One side of a powered roller shelf that carries 50 kg; it holds the rollers' ends and the sensors. 240 a year.

Datum: shelf's middle, x toward this side; z 0 on top of the two carrying tubes, at y ±262.

- Roller ends at x 250, z 77: an 11.1 mm hexagon axle at y −250; M6-tapped axles at −125, 0, 125 and 250. The last tensions the two belts that run round the rollers: it moves 8 mm in and 10 out, set by a screw block at y 222.
- Photocells look inward at z 112, y −250, 0 and 250.
- Data links at y ±277.5, z 112, and a driver card at y −62, z 60, sit outside.
- Two spacer channels meet it at y ±145, z 20; a 6 mm cable leaves one.
- Cover: inside x 298.8, y ±289.8, z 125.8; screwed at its top and ends.

The rail needs a flat upright face for the rollers, something to sit on the tubes and something to hold the cover. A Z-section gives all three: 2 mm DC01, laser-cut and folded, with every hole cut in the flat.

The web is 578 mm long and 125.8 high, tall enough for the photocells above the rollers. The foot turns inward to x 222 and is strapped to the tubes. The lip turns outward to x 294 under the cover's top, and a small ear at each end takes the cover's end screws.

A hexagon hole 11.3 mm across its flats keeps the driven roller's axle from turning. The far roller has a slot for its 18 mm of adjustment.

Half of 50 kg at mid-span between the tubes is 32 N m. The web alone, less its holes, bears this with about 7 MPa, so the height comes from the sensors and not from strength.

The part in FreeCAD (millimetres):

```python
"""Wide rail."""

import math

import FreeCAD as App
import Part
from FreeCAD import Vector

GROMMET_D = 14
FOOT_L = 10
ROLLER_CARD = (80, 50, 24)
POST_Y = 262
DECK_X, DECK_Y, DECK_H = 300, 291, 127
RAIL_X, RAIL_T, RAIL_Y = 250, 2, 289
RAIL_OUT = RAIL_X + RAIL_T
RAIL_FOOT, RAIL_LIP, RAIL_LIP_Y = 222, 294, 270
HOOD_T = 1.2
RAIL_H = DECK_H - HOOD_T
HOOD_SCREWS = [(278, y) for y in (-255, 0, 255)]
EAR_SCREW = (278, 14)               # at the foot of each end of a cover
ROLLER_PITCH = 125
ROLLER_Z = 77
ROLLER_Y = [k * ROLLER_PITCH for k in range(-2, 3)]
EYE_Z = 112
EYE_Y = (-250, 0, 250)
SCREW_EAR = (288, DECK_Y - HOOD_T, (7, 21))
HEX_AXLE = 11.1                     # 7/16 inch hex axle of the motor roller
SPACER_Y = 145
SPACER_HOLE_Z, SPACER_SCREW = 20, 19
SADDLE_X = 236
SADDLE_SCREW = 21
SADDLE_SCREWS = [(SADDLE_X, i * POST_Y + j * SADDLE_SCREW) for i in (-1, 1) for j in (-1, 1)]
TENSION_Y = 222
TENSION_SCREW = 12
TAKE_UP = (-8, 10)                  # of the far roller: the belts go on 1% slack and can be stretched 2%
PHOTOCELL_SCREW, LINK_SCREWS, CARD_AT = 11, (273, 282), (-62, 60)
CLEAR = {3: 3.4, 4: 4.5, 5: 5.5, 6: 6.6, 8: 9}
CLINCH = {3: (4.2, 6.3, 1.5), 4: (5.4, 7.9, 2), 5: (6.4, 8.7, 2), 6: (8.7, 11, 4)}      # hole, body, height
EDGE_BREAK = 0.3
OPEN_RIM = 70                       # an opening with a longer rim is brushed like the outline; the holes for clinch nuts and axles are left as cut

FLOOR = App.Placement()
FACE = App.Placement(Vector(RAIL_X, 0, 0), App.Rotation(Vector(1, 1, 1), 120))      # u along y, v along z, normal +x


def holes(plane, depth, *sets):
    """Cylinders that rise from a plane; each set is a diameter and its centres."""
    normal = plane.Rotation.multVec(Vector(0, 0, 1))
    return [Part.makeCylinder(d / 2, depth, plane.multVec(Vector(u, v, 0)), normal)
            for d, centres in sets for u, v in centres]


def window(y, z, depth):
    """A box from the inner face of the web outward, from y[0] to y[1] and from z[0] to z[1]."""
    return Part.makeBox(depth, abs(y[1] - y[0]), z[1] - z[0], Vector(RAIL_X, min(y), z[0]))


def outline(*corners):
    """A polygon; each corner is a point and its radius, and rounded corners are square."""
    bends = []
    for i, (point, radius) in enumerate(corners):
        if radius:
            start = point + (corners[i - 1][0] - point).normalize() * radius
            end = point + (corners[(i + 1) % len(corners)][0] - point).normalize() * radius
            centre = start + end - point
            middle = centre + (point - centre).normalize() * radius
            bends.append((start, middle, end))
        else:
            bends.append((point,))
    edges = []
    for bend, following in zip(bends, bends[1:] + bends[:1]):
        if len(bend) == 3:
            edges.append(Part.Arc(*bend).toShape())
        edges.append(Part.LineSegment(bend[-1], following[0]).toShape())
    return Part.Face(Part.Wire(edges))


def folded(normal, points, t, radius=None):
    """Section of a folded sheet: one face runs through the points, and the metal lies to its left, seen against the normal. Bends are square, with this inside radius."""
    radius = radius or t
    ways = [(b - a).normalize() for a, b in zip(points, points[1:])]
    near, far = [], []
    for point, before, after in zip(points, [None] + ways, ways + [None]):
        shift = Vector()
        for w in (before, after):
            if w is not None:
                shift = shift + normal.cross(w) * t
        radii = (0, 0)
        if before is not None and after is not None:
            left = before.cross(after).dot(normal) > 0
            radii = (radius + t, radius) if left else (radius, radius + t)
        near.append((point, radii[0]))
        far.append((point + shift, radii[1]))
    return outline(*near, *far[::-1])


def cut_edges(part, t):
    """Where a sheet's two sides meet its cut faces. On pieces that hands reach and the tumbler can't take, these are brushed before folding"""
    cut, on_sides = [], []
    for f in part.Faces:
        if 2 * f.Area < t * sum(e.Length for e in f.Edges):
            cut.append(f)
        else:
            outer = f.OuterWire
            for w in f.Wires:
                if w.isSame(outer) or w.Length > OPEN_RIM:
                    on_sides += w.Edges
    return [e for f in cut for e in f.Edges if any(e.isSame(s) for s in on_sides)]


def tabs(size, at=(0, 0)):
    """The two screw holes of a bought module."""
    return [(at[0] + s * (size[0] + FOOT_L) / 2, at[1]) for s in (-1, 1)]


def rail(way, *ears):
    """What both rails share; way is +1 if the tension slot lies toward +y."""
    points = [(RAIL_FOOT, 0), (RAIL_OUT, 0), (RAIL_OUT, RAIL_H - RAIL_T), (RAIL_LIP, RAIL_H - RAIL_T)]
    section = folded(Vector(0, -1, 0), [Vector(x, -RAIL_Y, z) for x, z in points], RAIL_T)
    part = section.extrude(Vector(0, 2 * RAIL_Y, 0))
    part = part.cut([window((s * RAIL_LIP_Y, s * DECK_Y), (RAIL_H - 2 * RAIL_T - 1.5, DECK_H), DECK_X - RAIL_X)
                     for s in (-1, 1)])
    for tip, y, (z0, z1) in ears:
        part = part.cut([window((s * (y - 2.5 * RAIL_T), s * DECK_Y), (z0 - RAIL_T, z1 + RAIL_T), RAIL_T)
                         for s in (-1, 1)])
        points = [Vector(tip, y, z0), Vector(RAIL_X, y, z0), Vector(RAIL_X, -y, z0), Vector(tip, -y, z0)]
        ear = folded(Vector(0, 0, 1), points, RAIL_T).extrude(Vector(0, 0, z1 - z0))
        part = part.fuse(ear).removeSplitter()

    cutters = [Part.makeCylinder(CLINCH[4][0] / 2, 2 * DECK_Y, Vector(EAR_SCREW[0], -DECK_Y, EAR_SCREW[1]), Vector(0, 1, 0))]

    r = (HEX_AXLE / 2 + 0.1) / math.cos(math.pi / 6)
    corners = [Vector(RAIL_X, way * ROLLER_Y[0] + r * math.cos(k * math.pi / 3), ROLLER_Z + r * math.sin(k * math.pi / 3))
               for k in range(6)]
    axle = Part.Face(Part.makePolygon(corners + corners[:1]))
    cutters.append(axle.extrude(Vector(RAIL_T, 0, 0)))

    r = CLEAR[6] / 2
    middle, reach = way * (ROLLER_Y[-1] + sum(TAKE_UP) / 2), (TAKE_UP[1] - TAKE_UP[0]) / 2
    y0, y1 = middle - reach, middle + reach
    a, b = Vector(RAIL_X, y0, ROLLER_Z - r), Vector(RAIL_X, y1, ROLLER_Z - r)
    c, d = Vector(RAIL_X, y1, ROLLER_Z + r), Vector(RAIL_X, y0, ROLLER_Z + r)
    slot = Part.Wire([
        Part.LineSegment(a, b).toShape(),
        Part.Arc(b, Vector(RAIL_X, y1 + r, ROLLER_Z), c).toShape(),
        Part.LineSegment(c, d).toShape(),
        Part.Arc(d, Vector(RAIL_X, y0 - r, ROLLER_Z), a).toShape(),
    ])
    cutters.append(Part.Face(slot).extrude(Vector(RAIL_T, 0, 0)))

    cutters += holes(FACE, RAIL_T,
                     (CLEAR[6], [(y, ROLLER_Z) for y in ROLLER_Y[1:-1]]),
                     (GROMMET_D, [(way * SPACER_Y, SPACER_HOLE_Z)]),
                     (CLEAR[5], [(i * SPACER_Y + j * SPACER_SCREW, SPACER_HOLE_Z) for i in (-1, 1) for j in (-1, 1)]),
                     (CLEAR[4], [(way * TENSION_Y, ROLLER_Z + s * TENSION_SCREW) for s in (-1, 1)]))
    cutters += holes(FLOOR, DECK_H, (CLINCH[4][0], SADDLE_SCREWS + HOOD_SCREWS))
    return part.cut(cutters)


PHOTOCELL_SCREWS = [(y + s * PHOTOCELL_SCREW, EYE_Z) for y in EYE_Y for s in (-1, 1)]
LINK_HOLES = [(s * y, EYE_Z) for s in (-1, 1) for y in LINK_SCREWS]
brushed = True

part = rail(1, SCREW_EAR)
part = part.cut(holes(FACE, RAIL_T,
                      (CLEAR[3], PHOTOCELL_SCREWS + LINK_HOLES),
                      (7, [(y, EYE_Z) for y in EYE_Y]),
                      (CLINCH[3][0], tabs(ROLLER_CARD, CARD_AT))))
if brushed:
    part = part.makeChamfer(EDGE_BREAK, cut_edges(part, RAIL_T))

result = part
Part.show(result)
```
